- The pipe brings CO2 from a filter in an incubator's rear bay to the nozzle on the back of its chamber.
- Datum: the bottom of the nozzle's socket, 6.1 mm in diameter and 4 mm deep. All distances run straight back from there.
- The filter has a push-in collet for 6 mm pipe. Its mouth lies at 119 mm and its stop at 133 mm. The filter is plastic and must stay cool.
- On its way the pipe crosses hot air up to a wall at 48 mm (8 mm hole), insulation from 50 to 100 mm (7 mm hole) and a sheet at 100 mm (10 mm hole).
- Pressure 2 bar, 2.5 bar at most; a 1 mm jet downstream limits the flow.
- The nozzle end reaches 180 °C during sterilising.
- 1,500 a year.

Both ends are fixed, so the pipe is a straight 133 mm length of 6 mm tube, sawn, grooved near the filter's end and deburred. What remains to choose is the metal, the wall and the groove.

Stainless 304 can be welded into the nozzle's socket, so the joint in the hot air needs no seal. It also conducts poorly, which protects the plastic filter. Over the 70 mm from the hot wall to the filter it passes about 16 W/(m K) × 15.7 mm² × 155 K / 70 mm = 0.6 W. Copper would pass more than twenty times as much.

The wall is 1 mm. At 2.5 bar it sees 0.25 × 4/(2 × 1) = 0.5 MPa, and 0.7 MPa where the groove leaves 0.7 mm, so pressure doesn't decide it.

The 4 mm bore has 16 times the area of the 1 mm jet, so the pipe doesn't throttle the flow. The pipe is passivated after welding.

A collet's teeth hardly bite into smooth stainless, and 2.5 bar pushes the two apart with 0.25 MPa × 28.3 mm² = 7 N, besides any tug on the filter. So the pipe has a groove 0.3 mm deep round its outside, in which the teeth catch. It runs from 123 to 126 mm, and the last 7 mm stay smooth for the collet's seal, which lies behind the teeth.

The brief doesn't say where the teeth sit, so the groove's place and width are my estimate. They must be set to the filter maker's drawing before the pipe is ordered: a groove that misses the teeth holds no better than smooth pipe, and one under the seal leaks.

CAD program (build123d, mm):

```python
"""Feed pipe."""

from build123d import *

SHEET = 1
CHAMBER_D = 500
FEED_D = 6
MAT = 50
JACKET_BACK = 552
PARTITION = JACKET_BACK + 2 * SHEET + MAT
STEM = PARTITION + 14 - CHAMBER_D  # of the fittings that reach from the chamber into the rear bay


def turned(*steps):
    """A round piece along z from its outline [(diameter, z), ...]."""
    with BuildPart() as piece:
        with BuildSketch(Plane.XZ):
            Polygon(*[(d / 2, z) for d, z in steps], align=None)
        revolve(axis=Axis.Z)
    return piece.part


outer = FEED_D
bore = 4
length = STEM + 15
groove_d = outer - 2 * 0.3  # for the teeth of the filter's collet; set its place and width to the filter maker's drawing
groove_end = length - 7  # the rest stays smooth for the collet's seal
groove_start = groove_end - 3

result = turned((bore, 0), (outer, 0), (outer, groove_start), (groove_d, groove_start), (groove_d, groove_end), (outer, groove_end),
                (outer, length), (bore, length))
```
